We need a cover for the open top of a sheet-steel housing that stands in the corner of a kitchen machine, above a cooler. In plan, take the rear corner as the datum, with a and b along the two rear walls. The housing is 655 mm square, with its front corner cut off from a = 655, b = 455 to a = 455, b = 655. Two neighbours with tops at the same height touch it: one at a = 655 for b from 0 to 135, the other at b = 655 for a from 0 to 135. A tab inside has M5 threads at a = 178, b = 595 and 635. Dust and splashes must stay out. 25 a year.

Splashes should run off outside the walls, so the cover overlaps them. I cut it from 1.5 mm 304 and fold 22 mm skirts down on five edges: both rear ones, the two front ones and the slanted one. They stand 1.5 to 2 mm outside the walls, which lets the cover drop on easily and still locates it.

Where the neighbours touch there is no room for a skirt. There the sheet ends flat at the seam, and the outline steps in by 3 mm. So the cover doesn't overlap the wall there: its bare edge only lies on top, and by itself would let splashes creep in under it. I therefore seal each seam with a bead of silicone when the cover is fitted: between the cover's edge and the neighbour's top for the first 135 mm from the rear wall, then between the edge and the housing's own wall as far as the skirt, 150 mm in all. Each skirt stops 6 mm short of its corners, so the folds don't collide and no corner has to be welded.

Two 5.5 mm holes meet the threaded tab. The screws hold one side only; the skirts and about 5.5 kg of weight keep the rest in place. That makes the cover quick to remove once the two beads are cut, but it may rattle on the far side. Both beads must be laid afresh whenever it goes back on.

CAD program (FreeCAD, mm):

```python
"""Corner lid. x = a - 640 and y = 640 - b; z is the height above the floor, with the walls' top at 1350."""

from math import cos, hypot, pi, sin
import FreeCAD as App
import Part
from FreeCAD import Vector

CORNER_GAP = 15                 # from the origin to the outer faces of the two walls that the neighbours touch
SKIN = 1.5
CLEAR = {3: 3.4, 4: 4.5, 5: 5.5, 6: 6.6, 8: 9}
HOUSE_BACK = 640
HOUSE_BROW = 505
HOUSE_TOP = 1350
FACET_BACK = 185
CORNER_LID_SCREWS = [(-462, 5), (-462, 45)]


def strip(top, t, drop):
    """The section of a skirt and its bend into the top. The inner radius of the bend is t."""
    def arc(radius, start, middle, end):
        points = [Vector(-2 * t + radius * cos(k), top - 2 * t + radius * sin(k), 0) for k in (start, middle, end)]
        return Part.Arc(*points).toShape()

    def line(a, b):
        return Part.LineSegment(Vector(*a, 0), Vector(*b, 0)).toShape()

    return Part.Face(Part.Wire([
        line((0, top - drop), (0, top - 2 * t)),
        arc(2 * t, 0, pi / 4, pi / 2),
        line((-2 * t, top), (-3 * t, top)),
        line((-3 * t, top), (-3 * t, top - t)),
        line((-3 * t, top - t), (-2 * t, top - t)),
        arc(t, pi / 2, pi / 4, 0),
        line((-t, top - 2 * t), (-t, top - drop)),
        line((-t, top - drop), (0, top - drop)),
    ]))


def skirts(corners, top, t, drops):
    """A flat top through corners (anticlockwise) with a skirt folded down at each edge; drops gives their depths, 0 for none."""
    edges = list(zip(corners, corners[1:] + corners[:1]))
    points = [Vector(x, y, top - t) for x, y in corners]
    lid = Part.Face(Part.makePolygon(points + points[:1])).extrude(Vector(0, 0, t))
    folds = []
    for (a, b), drop in zip(edges, drops):
        if drop:
            length = hypot(b[0] - a[0], b[1] - a[1])
            margin = Part.makeBox(2 * t + 50, 100, length + 40, Vector(-2 * t, top - 50, -20))
            margin.Placement = upright(a, b)
            lid = lid.cut(margin)
            section = strip(top, t, drop)
            section.translate(Vector(0, 0, 4 * t))
            fold = section.extrude(Vector(0, 0, length - 8 * t))
            folds.append(fold.transformed(upright(a, b).toMatrix()))
    return lid.multiFuse(folds).removeSplitter()


def upright(a, b):
    """The upright plane across the edge a to b: u points to its right, v up, and the normal runs from b to a."""
    normal = Vector(a[0] - b[0], a[1] - b[1], 0).normalize()
    up = Vector(0, 0, 1)
    return App.Placement(Vector(b[0], b[1], 0), App.Rotation(up.cross(normal), up, normal, "XYZ"))


edge, back, facet = CORNER_GAP + 2 * SKIN, HOUSE_BACK + 2 * SKIN, FACET_BACK - 2
corners = [(-back, -CORNER_GAP), (8 - HOUSE_BROW, -CORNER_GAP), (8 - HOUSE_BROW, -edge), (-facet, -edge), (edge, facet), (edge, HOUSE_BROW - 8), (CORNER_GAP, HOUSE_BROW - 8), (CORNER_GAP, back), (-back, back)]
part = skirts(corners, HOUSE_TOP + SKIN, SKIN, [0, 0, 22, 22, 22, 0, 0, 22, 22])  # 0 at the neighbours, where a bead of silicone seals the edge
for x, y in CORNER_LID_SCREWS:
    part = part.cut(Part.makeCylinder(CLEAR[5] / 2, 20, Vector(x, y, HOUSE_TOP - 10)))

result = part
Part.show(result)
```
